Piezo lifting stage: a column spreads this body's ends along X, and its platform must sink 0.9 mm and stay level. Datum: centre of the underside, Z up. Room 140×70×28 mm.

- Column: axis at Z 15.7, 104.7×15×10 with 1 mm chamfers on its upright edges, plus a 0.4 shim at each end, whose 5 mm wide tab hangs down to Z 4.2; M3 end screws at Y ±3.5. It offers 140 µm free at 40 N/µm, less its own 8.4 N/µm bands.
- Machine: M3 from below, (±50, ±25).
- Payload: M3 up to 20 mm deep from above, (±25, ±28); 75 N down, 150 N up.
- M2 from below: sensor bridge 14×39 on the platform at Z 16.35, (0, ±16); probe holder 29×39 at Z 7, (-11, ±16), (11, 16); earth (11, -16); cable clamp 32×9.5 at Z 7, centred on (5.5, 26.5), threads (-6.5, 26.5), (10.5, 26.5); cover 110×43×2, (±40, ±17), not proud.

5 to 50 °C, clean air; 150 a year.

The travel needs a gain of about 10, so the links slope 1 in 10. With 5.5 N/µm of hinges, 140 x 40 / 53.9 x 10 gives 1.04 mm. Links come in pairs, which keep platform and end blocks level.

One block of 17-4PH has no joints to slip. It is milled and tapped while solid, aged and ground. The wire cuts the slits last, because the 0.35 mm hinges wouldn't stand milling. They are 2.2 mm long with R0.2 roots.

The column's cavity opens from below, with R3.5 corners for a long cutter. Ledges at Z 20.7 seat the column. The platform is hollowed to a 1.2 mm skin to save moving mass.

The boss lands on the pedestal after 1.3 mm, before the end blocks use up their 0.7 mm. Ribs lengthen the payload threads to 3.15 mm, and 3.8 mm holes below let long screws pass the links with 0.4 mm all round.

The model, in build123d:

```python
"""Flexure body."""

from math import dist
from build123d import *

LENGTH, WIDTH, HEIGHT = 125, 62.5, 25.1
BLOCK_TOP, EDGE_CHAMFER = 21.9, 0.7
AXIS_Z = 15.7  # the middle slit and the piezo column
LINK_IN, LINK_OUT = 19.25, 47.75
GAIN = 10  # the links slope 1 in 10
PAIR_RISE, PAIR_PITCH = 1.85, 2.3  # middle of a link pair at its outer end; from hinge to hinge in a pair
HINGE_T, HINGE_L, ROOT_R = 0.35, 2.2, 0.2
SLIT, BOSS_SLIT, WINDOW = 0.45, 0.9, 1.4
MID_GAP, MID_GAP_OUT = 1.3, 0.5  # under overload the boss lands on the pedestal
DECK, STOP_GAP = 6.7, 0.7  # inner faces of platform and base; their slits at the end blocks
PAD_W, PAD_H = 4.2, 0.45  # ribs that lengthen the payload threads to 3.15
PAYLOAD_HOLES = [(x, y) for x in (-25, 25) for y in (-28, 28)]
RELIEF_D, RELIEF_Z = 3.8, AXIS_Z + DECK - PAD_H - SLIT / 2  # a payload screw of any length passes the links freely
BASE_HOLES = [(x, y) for x in (-50, 50) for y in (-25, 25)]
BASE_THREAD, SMALL_THREAD = 6, 4.7
TAP_DRILL, CLEARANCE, COUNTERBORE = {2: 1.6, 3: 2.5}, {2: 2.4, 3: 3.4}, {2: 4.2, 3: 5.8}
RUN_ON = 0.8
END_SCREW_Y, END_BORE_DEPTH = (-3.5, 3.5), 3.5
STACK_W = 10
FRAME_L = 104.7
HEIGHT_SHIM_T = 0.4  # graded 0.34 to 0.46; a step of 0.005 sets the platform by 0.05
NOTCH_L, CAVITY_END_W = 103, 15
CORNER_R = 3.5  # for a cutter that reaches the cavity's floor
CAVITY_L, CAVITY_W, CAVITY_STRAIGHT = FRAME_L + 2 * HEIGHT_SHIM_T, 26, 82
MOUTH_L, SKIN = 107, 1.2
CAVITY_STEPS = {"mouth": (MOUTH_L, AXIS_Z - DECK + STOP_GAP / 2),  # clears the tabs of the height shims
                "cavity": (CAVITY_L, AXIS_Z + STACK_W / 2),  # ends in the ledges that seat column and shims
                "notches": (NOTCH_L, AXIS_Z + DECK)}
BAY_L, BAY_W = 16, 40
LEDGE_L, LEDGE_Z = 48, 7
SUNK, PLAY = 0.4, 0.2
TARGET_HOLES = [(0, -16), (0, 16)]
BOSS_Z = AXIS_Z + MID_GAP / 2
EARTH_AT, *HOLDER_HOLES = [(x, y) for x in (11, -11) for y in (-16, 16)]  # all in the pedestal
COVER_L, COVER_W, COVER_T = 110, 43, 2
COVER_HOLES = [(x, y) for x in (-40, 40) for y in (-17, 17)]
CLAMP_L = 32
CLAMP_W = 9.5
CLAMP_X = 5.5
CLAMP_Y = (WIDTH - CLAMP_W) / 2
CLAMP_HOLES = [(-12, 0), (5, 0)]
GATE_HOLES = [(CLAMP_X + x, CLAMP_Y) for x, _ in CLAMP_HOLES]
FLIP = Rot(180, 0, 0)


def on_link(x, offset):
    """A point of the side face, offset from the sloping middle line of a link pair."""
    return x, PAIR_RISE + (LINK_OUT - x) / GAIN + offset


def along_link(x0, x1, low, high):
    return on_link(x0, low), on_link(x1, low), on_link(x1, high), on_link(x0, high)


def slit_profile():
    """The slits that part platform, links, end blocks and base, and leave sixteen hinges."""
    near, far = (PAIR_PITCH - HINGE_T) / 2, (PAIR_PITCH + HINGE_T) / 2
    root_in, root_out, block = LINK_IN - HINGE_L, LINK_OUT + HINGE_L, LINK_OUT + SLIT
    pad_x = PAYLOAD_HOLES[-1][0]
    with BuildSketch() as slits:
        # between the two links of a pair
        Polygon(*along_link(LINK_IN, LINK_OUT, -SLIT / 2, SLIT / 2), align=None)
        Polygon(*along_link(LINK_IN - WINDOW, LINK_IN, -near, near), align=None)
        Polygon(*along_link(LINK_OUT, block, -near, near), align=None)
        for low in (-near, near - SLIT):
            Polygon(*along_link(root_in, LINK_IN, low, low + SLIT), align=None)
            Polygon(*along_link(LINK_OUT, root_out, low, low + SLIT), align=None)
        # the middle slit and its branch beside the boss
        Polygon((0, 0), (root_out, 0), on_link(root_out, -far), on_link(LINK_OUT, -far), (LINK_OUT, MID_GAP_OUT / 2),
                (LINK_IN, MID_GAP / 2), on_link(LINK_IN, -far), on_link(root_in, -far), on_link(root_in, -far - SLIT),
                on_link(LINK_IN - BOSS_SLIT, -far - SLIT), (LINK_IN - BOSS_SLIT, MID_GAP / 2), (0, MID_GAP / 2), align=None)
        # the outer slit and its branch beside the end block
        Polygon(on_link(root_in, far), on_link(LINK_IN, far), (LINK_IN, DECK - SLIT), (LINK_OUT, DECK - STOP_GAP),
                on_link(LINK_OUT, far), on_link(root_out, far), on_link(root_out, far + SLIT), on_link(block, far + SLIT),
                (block, DECK), (root_in, DECK), align=None)
        mirror(about=Plane.XZ)
        with Locations((LINK_OUT, -DECK)):
            Rectangle(LENGTH / 2 - LINK_OUT + 1, STOP_GAP, align=Align.MIN)
        with Locations((pad_x, DECK)):
            Rectangle(PAD_W + 2 * SLIT, PAD_H + SLIT, align=(Align.CENTER, Align.MAX))
            Rectangle(PAD_W, PAD_H, align=(Align.CENTER, Align.MAX), mode=Mode.SUBTRACT)
        # the blind ends of the slits, and the corners in which the hinges meet their links
        for root in (root_in, root_out):
            fillet(slits.vertices().filter_by_position(Axis.X, root - 0.01, root + 0.01), ROOT_R)
        corners = [on_link(x, offset) for x in (LINK_IN, LINK_OUT) for offset in (-far, -near, near, far)]
        fillet([v for v in slits.vertices() if any(dist((v.X, abs(v.Y)), c) < 0.01 for c in corners)], ROOT_R)
        mirror(about=Plane.YZ)
    return slits.sketch


def cavity_corners(length):
    half = [(CAVITY_STRAIGHT / 2, -CAVITY_W / 2), (length / 2, -CAVITY_END_W / 2),
            (length / 2, CAVITY_END_W / 2), (CAVITY_STRAIGHT / 2, CAVITY_W / 2)]
    return half + [(-x, -y) for x, y in half]


def tapped(d, depth):
    """The sizes of a blind thread and of its drilled run-on, for CounterBoreHole."""
    return TAP_DRILL[d] / 2, d / 2, depth, depth + RUN_ON


def from_below(places, z):
    return [Pos(x, y, z) * FLIP for x, y in places]


def on_ends(x, z=AXIS_Z):
    """The places of the four end screws, their z pointing outward."""
    return [Pos(side * x, y, z) * Rot(0, side * 90, 0) for side in (-1, 1) for y in END_SCREW_Y]


slits = slit_profile()
with BuildPart() as body:
    with BuildSketch(Plane.XZ) as side:
        Rectangle(LENGTH, BLOCK_TOP, align=(Align.CENTER, Align.MIN))
        chamfer(side.vertices().group_by(Axis.Y)[-1], EDGE_CHAMFER)
        Rectangle(2 * LINK_OUT, HEIGHT, align=(Align.CENTER, Align.MIN))
        chamfer(side.vertices().group_by(Axis.Y)[-1], EDGE_CHAMFER)
        with Locations((0, AXIS_Z)):
            add(slits, mode=Mode.SUBTRACT)
    extrude(amount=WIDTH / 2, both=True)
    # cavity for the column
    for length, depth in CAVITY_STEPS.values():
        with BuildSketch() as cavity:
            Polygon(*cavity_corners(length), align=None)
            fillet(cavity.vertices(), CORNER_R)
        extrude(amount=depth, mode=Mode.SUBTRACT)
    # hollow that lightens the platform, bay for the target, ledge for the probe holder, recess for the cover
    for length, width, depth in ((CAVITY_STRAIGHT, CAVITY_W, HEIGHT - SKIN), (BAY_L, BAY_W, AXIS_Z), (LEDGE_L, BAY_W, LEDGE_Z),
                                 (COVER_L + 2 * PLAY, COVER_W + 2 * PLAY, SUNK + COVER_T)):
        with BuildSketch():
            RectangleRounded(length, width, CORNER_R)
        extrude(amount=depth, mode=Mode.SUBTRACT)
    with Locations((CLAMP_X, 0)):  # gate for the cables
        Box(CLAMP_L + 2 * PLAY, WIDTH, LEDGE_Z, align=(Align.CENTER, Align.MIN, Align.MIN), mode=Mode.SUBTRACT)
    # fixings
    with Locations(*from_below(PAYLOAD_HOLES, 0)):
        CounterBoreHole(3 / 2, RELIEF_D / 2, RELIEF_Z)  # M3 in the platform only
    with Locations(*from_below(BASE_HOLES, 0)):
        CounterBoreHole(*tapped(3, BASE_THREAD))
    with Locations(*[Pos(x, y, HEIGHT) for x, y in PAYLOAD_HOLES], *from_below(BASE_HOLES, 0)):
        CounterSinkHole(TAP_DRILL[3] / 2, CLEARANCE[3] / 2, 1, 90)
    with Locations(*from_below(COVER_HOLES, SUNK + COVER_T), *from_below([*HOLDER_HOLES, EARTH_AT], LEDGE_Z),
                   *from_below(GATE_HOLES, LEDGE_Z), *from_below(TARGET_HOLES, BOSS_Z)):
        CounterBoreHole(*tapped(2, SMALL_THREAD))
    with Locations(*TARGET_HOLES):
        Hole(TAP_DRILL[2] / 2)
    with Locations(*on_ends(LENGTH / 2)):
        CounterBoreHole(CLEARANCE[3] / 2, COUNTERBORE[3] / 2, END_BORE_DEPTH, (LENGTH - CAVITY_L) / 2 + 1)

result = body.part
```
